The tilting head of a tracking webcam needs a housing. Origin: lens axis meets tilt axis; x right toward the arm, y up, z to the subject.

- Tilt rotor: face at x = 12, hub 8.6 across and 0.6 proud, three 1.6 mm holes on radius 6; its 21 mm cup lies beyond.
- Arm: drum 25.8 across from x = 18.1, bore 24. Its two stops, 10.85 mm or more from the axis, start at x = 18.7, 20° below level at front and rear; meet them at ±90°.
- Turntable: 21.8 below the axis.
- Camera: 12 mm square, on a board with its front at z = 3.6, screwed at (-8, -7.8) and (6.6, 8.4). These 1.4 mm screws pass through the shell and bite in the lens surround, whose bosses end at z = 7.2. The board's front also carries the socket of the camera's tail, 2.4 × 6.8 mm at (-8.8, 0), and a status lamp at (-8.7, 8.35).
- Heat plate: front at z = 1.8, screws at (-3, ±8.6).
- The camera's plug comes through the rotor and needs 3.5 mm.
- A glass front, about 25 mm square, and a removable back.
- Load: 30 N down anywhere.
- 200,000 a year.

Camera and heat plate go in from the rear, lens surround and glass from the front, so the shell is a tube with a 1.2 mm bulkhead across it, moulded in PC-ABS. Slides core it from the front, the rear and the collar. The halves of the mould part level with the tilt axis, where a hairline groove runs along the collar. The front core reaches into the two corners beside the collar, down to 11.6 mm from the tilt axis, as the rear one does: left solid, they would be about 4 mm thick, against 1.9 mm in the front walls, and show sink marks.

At 28.6 × 28 × 27.6 mm its corners sweep 19.3 mm and pass the turntable by 2.5 mm. The bulkhead has a window for the camera and bosses for board and heat plate. Recesses at both ends take the glass's frame and the back.

The collar matches the drum's 25.8 mm and ends 0.4 mm from it, with a thin lip inside the gap against dust. Within it a ring centres the rotor's hub, beside three screw bosses. With 30 N at the far edge, the worst screw pulls 2 × 30 × 26.3 / (3 × 6) = 88 N. A lug 40° wide at the top of the collar meets the arm's stops, and a keyhole passes the plug, then grips its lead.

The part in CadQuery (millimetres):

```python
"""Head shell."""

import math
import cadquery as cq

FAR = 40  # beyond every piece
DRAFT = 1.0
TAPE = 0.1  # die-cut adhesive tape under a cover
SMALL_PILOT, SMALL_CLEAR, SMALL_BOSS = 1.15, 1.6, 3.0
LARGE_BOSS = 3.5
HUB_D = 8.6
ROTOR_SCREW_R = 6.0
SHAFT_BORE = 4.4
POST_X = 12.1
DRUM_R = 12.9
LEAD_D = 1.2
TILT_FACE = 6.0
TILT_LUG_R, TILT_LUG_HALF, TILT_LUG_END = (10.85, 11.7), 20, 14  # tilt stop
LENS_X = -6.0
HEAD = (14.3, 14.0, 75, 8.2)
FACE_Z, HEAD_BEVEL, COLLAR_GAP, COLLAR_BLEND, COLLAR_SEAM = 13.8, 0.55, 0.4, 1.2, (0.12, 0.06)
DUST_LIP_R, DUST_LIP = 11.4, 0.6  # it closes the gap between collar and drum
RECESS = 1.0
GLASS_T = 0.6
SURROUND_T = 1.0
FLANGE_T = 1.0
REAR_T = 1.0
GLASS_Z, REAR_SEAT_Z = FACE_Z - GLASS_T - TAPE, REAR_T + TAPE - FACE_Z
SURROUND_Z = GLASS_Z - SURROUND_T
RING_Z = SURROUND_Z - FLANGE_T
FRONT_WALL, REAR_WALL, CORE_DRAFT = 1.9, 2.15, 0.6
BULKHEAD_Z, BOSS_Z = (3.6, 4.8), 7.2
SIDE_X, COLLAR_BORE_R, COLLAR_STEP, WRAP_R, WRAP_Z = (9.2, 10.5), 10.85, (10.2, 13.3), 11.6, -8.5
KEYHOLE_Z = (-1.2, 1.9)  # the opening for the camera's plug, and the end of the slot that grips its lead
LAMP_AT = (-8.9, 8.55)
LAMP_WELL = 2.6
LED_AT = (LAMP_AT[0] + 0.2, LAMP_AT[1] - 0.2)  # the lamp's two dies and their well keep in from the board's corner
CAMERA_W = 12
MODULE_SOCKET_X = -8.8
MODULE_SOCKET = (2.4, 6.8, 0.8)
CAMERA_BOARD_T = 0.8
CAMERA_BOARD_Z = BULKHEAD_Z[0] - CAMERA_BOARD_T
CAMERA_SCREW_AT, HEAT_SCREW_AT = [(-8, -7.8), (6.6, 8.4)], [(-3, -8.6), (-3, 8.6)]
PAD_GAP = 1.0
HEAT_Z = CAMERA_BOARD_Z - PAD_GAP
TILT_CLOCK = 30


def tan(degrees):
    return math.tan(math.radians(degrees))


def polar(r, degrees):
    return r * math.cos(math.radians(degrees)), r * math.sin(math.radians(degrees))


def bolt_circle(r, start=0):
    return [polar(r, start + 120 * k) for k in range(3)]


def pillow(size, inset=0.0, z=0.0):
    """A square with bowed sides and round corners, as eight tangent arcs of three points."""
    a, b, side, corner = (v - inset for v in size)
    c1, c2 = cq.Vector(a - side, 0), cq.Vector(0, b - side)
    along = (c2 - c1).normalized()
    rise = math.sqrt((side - corner) ** 2 - (c2 - c1).Length ** 2 / 4)
    centre = (c1 + c2) * 0.5 + cq.Vector(-along.y, along.x) * rise
    s, t = (centre + (centre - c).normalized() * corner for c in (c1, c2))
    k = centre + ((s + t) * 0.5 - centre).normalized() * corner
    half = [
        (cq.Vector(a, 0), s),
        (k, t),
        (cq.Vector(0, b), cq.Vector(-t.x, t.y)),
        (cq.Vector(-k.x, k.y), cq.Vector(-s.x, s.y)),
    ]
    outline = cq.Workplane("XY", origin=(0, 0, z)).moveTo(s.x, -s.y)
    for middle, end in half + [(-m, -e) for m, e in half]:
        outline = outline.threePointArc(middle, end)
    return outline.close()


def block(x0, x1, y0, y1, z0, z1):
    return cq.Workplane("XY", origin=(x0, y0, z0)).box(x1 - x0, y1 - y0, z1 - z0, centered=False)


def pegs(points, d, root, tip, draft=0.0, plane="XY"):
    """Round bosses or holes from root to tip along the plane's normal: d across at the tip, wider at the root by the draft."""
    height = abs(tip - root)
    base, way = cq.Vector(0, 0, root), cq.Vector(0, 0, math.copysign(1, tip - root))
    if draft:
        peg = cq.Solid.makeCone(d / 2 + height * tan(draft), d / 2, height, base, way)
    else:
        peg = cq.Solid.makeCylinder(d / 2, height, base, way)
    return cq.Workplane(plane).pushPoints(points).eachpoint(lambda loc: peg.moved(loc), True)


def slab(size, inset, z0, z1, draft=0.0):
    """A pillow from z0 to z1 that narrows by the draft."""
    if draft:
        ends = [pillow(size, inset, z0).val(), pillow(size, inset + abs(z1 - z0) * tan(draft), z1).val()]
        return cq.Workplane(obj=cq.Solid.makeLoft(ends, True))
    return pillow(size, inset, z0).extrude(z1 - z0)


COLLAR_END, ROTOR_X = POST_X - COLLAR_GAP - LENS_X, TILT_FACE - LENS_X


def head_body():
    """The outside of the head, with its collar blended in."""
    long = FACE_Z + 3
    bevel = slab(HEAD, -0.5, FACE_Z - HEAD_BEVEL - 0.5, FACE_Z, 45)
    end = block(-FAR, FAR, -FAR, FAR, FACE_Z - HEAD_BEVEL - 0.05, FAR).cut(bevel)
    collar = cq.Workplane(cq.Plane((0, 0, 0), (0, 0, 1), (1, 0, 0))).circle(DRUM_R).extrude(COLLAR_END)
    return (
        slab(HEAD, 0, -long, long)
        .union(collar)
        .edges()
        .filter(lambda e: e.geomType() not in ("LINE", "CIRCLE"))
        .fillet(COLLAR_BLEND)
        .cut(end)
        .cut(end.mirror("XY"))
    )


def head_rooms():
    """Front and rear rooms, cored from each end to the bulkhead"""
    side, middle = SIDE_X[0], sum(BULKHEAD_Z) / 2
    lean = lambda z: side + abs(z - middle) * tan(CORE_DRAFT)
    # toward the collar; in the front and rear corners it only wraps the rotor's room
    corners = (
        block(0, FAR, -FAR, FAR, -FAR, WRAP_Z)
        .union(block(0, FAR, -FAR, FAR, middle, FAR))
        .cut(cq.Workplane("YZ").circle(WRAP_R).extrude(FAR))
    )
    wall = (
        cq.Workplane("XZ")
        .polyline([(side, middle), (lean(FAR), FAR), (FAR, FAR), (FAR, -FAR), (lean(-FAR), -FAR)])
        .close()
        .extrude(FAR, both=True)
        .cut(corners)
    )
    return (
        slab(HEAD, FRONT_WALL, RING_Z, BULKHEAD_Z[1], CORE_DRAFT)
        .union(slab(HEAD, REAR_WALL, REAR_SEAT_Z, BULKHEAD_Z[0], CORE_DRAFT))
        .cut(wall)
    )


def keyhole():
    """The camera's plug passes the opening, and its lead is pressed into the slot and fixed with silicone"""
    low, high = KEYHOLE_Z
    depth = SIDE_X[1] - SIDE_X[0]
    slot = (
        cq.Workplane("YZ", origin=(SIDE_X[0], 0, (low + high) / 2))
        .slot2D(high - low + LEAD_D, LEAD_D, 90)
        .extrude(depth)
    )
    return cq.Workplane("YZ", origin=(SIDE_X[0], 0, low)).circle(SHAFT_BORE / 2).extrude(depth).union(slot)


shell = head_body()
width, depth = COLLAR_SEAM  # hairline along the collar, level with the tilt axis
for z in (-DRUM_R, DRUM_R):
    shell = shell.cut(block(HEAD[0], COLLAR_END, -width / 2, width / 2, z - depth, z + depth))
shell = (
    shell.cut(slab(HEAD, RECESS, RING_Z, FACE_Z))
    .cut(slab(HEAD, RECESS, -FACE_Z, REAR_SEAT_Z))
    .cut(head_rooms())
)

# Bulkhead: window for the camera and its tail, well for the lamp, bosses for board and heat plate
half, tail = CAMERA_W / 2 + 0.15, MODULE_SOCKET[1] / 2 + 0.4
for window in ((-half, half, -half, half), (MODULE_SOCKET_X - MODULE_SOCKET[0] / 2 - 0.4, 0, -tail, tail)):
    shell = shell.cut(block(*window, *BULKHEAD_Z).edges("|Z").fillet(0.5))
shell = (
    shell.cut(pegs([LED_AT], LAMP_WELL, *BULKHEAD_Z))
    .union(pegs(HEAT_SCREW_AT, SMALL_BOSS, BULKHEAD_Z[1], BOSS_Z, DRAFT))
    .union(pegs(CAMERA_SCREW_AT, LARGE_BOSS, BULKHEAD_Z[1], BOSS_Z, DRAFT))
    .union(pegs(HEAT_SCREW_AT, SMALL_BOSS, BULKHEAD_Z[0], HEAT_Z, DRAFT))
    .cut(pegs(HEAT_SCREW_AT, SMALL_PILOT - 0.04, HEAT_Z, BOSS_Z, 0.5))
    .cut(pegs(CAMERA_SCREW_AT, SMALL_CLEAR, BULKHEAD_Z[0], BOSS_Z, 0.5))
)

# Collar: the rotor's room, the ring that centres its hub, three bosses, the cable opening and the stop lug
r, x = COLLAR_STEP
rotor_room = (
    cq.Workplane("XY")
    .polyline([
        (SIDE_X[1], 0),
        (SIDE_X[1], r - 0.04),
        (x, r),
        (x + 0.9, COLLAR_BORE_R - 0.05),
        (COLLAR_END, COLLAR_BORE_R),
        (COLLAR_END, 0),
    ])
    .close()
    .revolve(360, (0, 0, 0), (1, 0, 0))
)
rotor = bolt_circle(ROTOR_SCREW_R, TILT_CLOCK + 180)
dust_lip = (
    cq.Workplane("YZ", origin=(COLLAR_END, 0, 0))
    .circle(DUST_LIP_R)
    .circle(COLLAR_BORE_R)
    .extrude(DUST_LIP)
)
lug_in, lug_out = TILT_LUG_R
tilt_lug = (
    cq.Workplane("YZ", origin=(COLLAR_END, 0, 0))
    .moveTo(*polar(lug_out, -TILT_LUG_HALF))
    .threePointArc((lug_out, 0), polar(lug_out, TILT_LUG_HALF))
    .lineTo(*polar(lug_in, TILT_LUG_HALF))
    .threePointArc((lug_in, 0), polar(lug_in, -TILT_LUG_HALF))
    .close()
    .extrude(TILT_LUG_END - LENS_X - COLLAR_END)
)
shell = (
    shell.cut(rotor_room)
    .union(pegs(rotor, SMALL_BOSS, SIDE_X[1], ROTOR_X, DRAFT, "YZ"))
    .union(pegs([(0, 0)], HUB_D + 2.2, SIDE_X[1], ROTOR_X, DRAFT, "YZ"))
    .cut(pegs([(0, 0)], HUB_D + 0.1, ROTOR_X, SIDE_X[1], CORE_DRAFT, "YZ"))
    .cut(keyhole())
    .cut(pegs(rotor, SMALL_PILOT, SIDE_X[0], ROTOR_X, plane="YZ"))
    .union(dust_lip)
    .union(tilt_lug)
)

result = shell
```
